- Covers the top tray of a food steamer.
- Datum: centre of the tray's top plane. The tray's rim has a flat top, 563 × 418 mm outside with 29 mm corner radii, round a 537 × 392 mm opening with 16 mm corner radii and an inner edge rounded to 3 mm radius.
- It must locate itself on any tray, lift off with one hand, and let surplus steam out without pressure building up.
- Condensate should run to the edge and drip back inside the tray, not onto the counter.
- A knob with a 55 mm base and an M6 thread stands at the centre, screwed on from below.
- Food may rise to just below the datum.
- Steam at 100 °C, daily wiping.
- Room above the datum: 120 mm, with the 30 mm knob.
- 2,000 a year.

Weight alone holds this lid down. At about 2 kg over a 0.21 m² opening it lifts at roughly 100 Pa, so it vents itself and needs no valve.

It is 0.8 mm 304, drawn, pierced and polished. The wall slopes about 6° and meets the top at a 12 mm radius, which eases the draw. The top rises a further 14 mm to the centre. That stiffens the thin sheet and sends condensate outward.

At the edge the sheet is rolled under into a bead, runs inward as a flat seat and ends in a lip. The lip hangs about 6 mm inside the tray, so drips fall there. It leans inward, which leads the lid on, and stays about 1.5 mm clear of the opening.

Rolling the edge under crowds the sheet at the corners, from a radius of about 44 mm as a flat flange to 13 mm at the lip. The edge would lose about 70% of its length there, and 0.8 mm sheet folds long before that. So the flange's corners must be notched before rolling, then welded and ground flush. The first lids still need checking there for wrinkles and splits, and for a flat seat. A 6.6 mm hole takes the knob's screw.

The part in FreeCAD (millimetres):

```python
"""Lid."""

import math

import FreeCAD as App
import Part
from FreeCAD import Vector

tray_w = 545
tray_d = 400
tray_r = 20
pan_t, step_r = 0.8, 2  # gauge of the sheet, and centre-line radius of its steps
lid_rim_out = 6
lid_rim_h = 5
lid_h, lid_slope, lid_r, lid_flat, lid_crown = 37, 3.5, 12, 16, 14
lid_seat, lip_angle, lip_l = 7, 70, 5  # the lid's bead runs on as a flat seat and a tapered drip lip, 1.5 clear of the tray's opening
knob_d = 55
knob_hole = 6.6


def strip(start, moves, t):
    """Section of sheet along a centre line, which sets out along x and runs on by straight lengths and (radius, angle) curls."""
    (x, y), way = start, 0
    line = [(x, y, way)]  # the ends and the middle of every move
    for move in moves:
        if isinstance(move, tuple):
            turn = math.radians(move[1]) / 2
            step = 2 * move[0] * math.sin(abs(turn) / 2)
        else:
            turn, step = 0, move / 2
        for _ in range(2):
            x += step * math.cos(way + turn / 2)
            y += step * math.sin(way + turn / 2)
            way += turn
            line.append((x, y, way))
    left = [Vector(x - t / 2 * math.sin(a), y + t / 2 * math.cos(a), 0) for x, y, a in line]
    right = [Vector(x + t / 2 * math.sin(a), y - t / 2 * math.cos(a), 0) for x, y, a in line]

    section = []
    for i, move in enumerate(moves):
        if isinstance(move, tuple):
            section.append(Part.Arc(left[2 * i], left[2 * i + 1], left[2 * i + 2]))
        else:
            section.append(Part.LineSegment(left[2 * i], left[2 * i + 2]))
    section.append(Part.LineSegment(left[-1], right[-1]))
    for i, move in reversed(list(enumerate(moves))):
        if isinstance(move, tuple):
            section.append(Part.Arc(right[2 * i + 2], right[2 * i + 1], right[2 * i]))
        else:
            section.append(Part.LineSegment(right[2 * i + 2], right[2 * i]))
    section.append(Part.LineSegment(right[0], left[0]))
    return Part.Wire([curve.toShape() for curve in section])


def rounded(w, d, r, z=0):
    """A rounded rectangle."""
    x, y = w / 2 - r, d / 2 - r
    corners = [
        [
            Vector(cx + r * math.cos(math.radians(a)), cy + r * math.sin(math.radians(a)), z)
            for a in (start, start + 45, start + 90)
        ]
        for cx, cy, start in ((x, -y, -90), (x, y, 0), (-x, y, 90), (-x, -y, 180))
    ]
    edges = []
    for i, corner in enumerate(corners):
        edges.append(Part.LineSegment(corners[i - 1][2], corner[0]).toShape())
        edges.append(Part.Arc(*corner).toShape())
    return Part.Wire(edges)


lid_wall = [(-lid_flat - 2, lid_h - pan_t / 2), (-lid_slope - pan_t / 2, lid_h - pan_t / 2), (-pan_t / 2, lid_rim_h - pan_t / 2)]


def lid_section():
    """The wall runs out into the bead, which is folded under as the seat and ends in the drip lip."""
    (x0, _), (x1, z1), (x2, z2) = lid_wall
    lean = math.atan2(z1 - z2, x2 - x1)
    top_trim, step_trim = lid_r * math.tan(lean / 2), step_r * math.tan(lean / 2)
    moves = [
        x1 - x0 - top_trim,
        (lid_r, -math.degrees(lean)),
        math.hypot(x2 - x1, z1 - z2) - top_trim - step_trim,
        (step_r, math.degrees(lean)),
        lid_rim_out - lid_rim_h / 2 - x2 - step_trim,
        ((lid_rim_h - pan_t) / 2, -180),
        lid_seat,
        (step_r, lip_angle),
        lip_l,
    ]
    return strip(lid_wall[0], moves, pan_t)


# the section carried round a rounded rectangle
section = lid_section()
section.Placement = App.Placement(
    Vector(-tray_w / 2 + tray_r, -tray_d / 2, 0),
    App.Rotation(Vector(0, -1, 0), Vector(0, 0, 1), Vector(-1, 0, 0)),
)
hoop = rounded(tray_w, tray_d, tray_r).makePipeShell([section], True, False, 1)

# the lid's flat top, inside the start of the section
inset = lid_wall[0][0]
floor = Part.Face(
    rounded(tray_w + 2 * inset, tray_d + 2 * inset, tray_r + inset, lid_h - pan_t)
).extrude(Vector(0, 0, pan_t))

# The crown stiffens the top.
w, d = tray_w - 2 * lid_flat - 6, tray_d - 2 * lid_flat - 6
crown = Part.makeLoft(
    [
        rounded(cw, cd, r, lid_h + rise * lid_crown)
        for cw, cd, r, rise in (
            (w, d, 3, 0),
            (0.8 * w, 0.8 * d, 35, 0.15),
            (0.58 * w, 0.6 * d, 55, 0.5),
            (0.36 * w, 0.4 * d, 55, 0.84),
            (knob_d + 10, knob_d + 10, knob_d / 2 + 2, 1),
        )
    ],
    True,
    False,
    False,
    8,
)
top = (
    floor.fuse(crown)
    .cut(crown.translated(Vector(0, 0, -pan_t)))
    .cut(Part.makeCylinder(knob_hole / 2, 2 * lid_h))
)

lid = hoop.fuse(top).removeSplitter()

result = lid
Part.show(result)
```
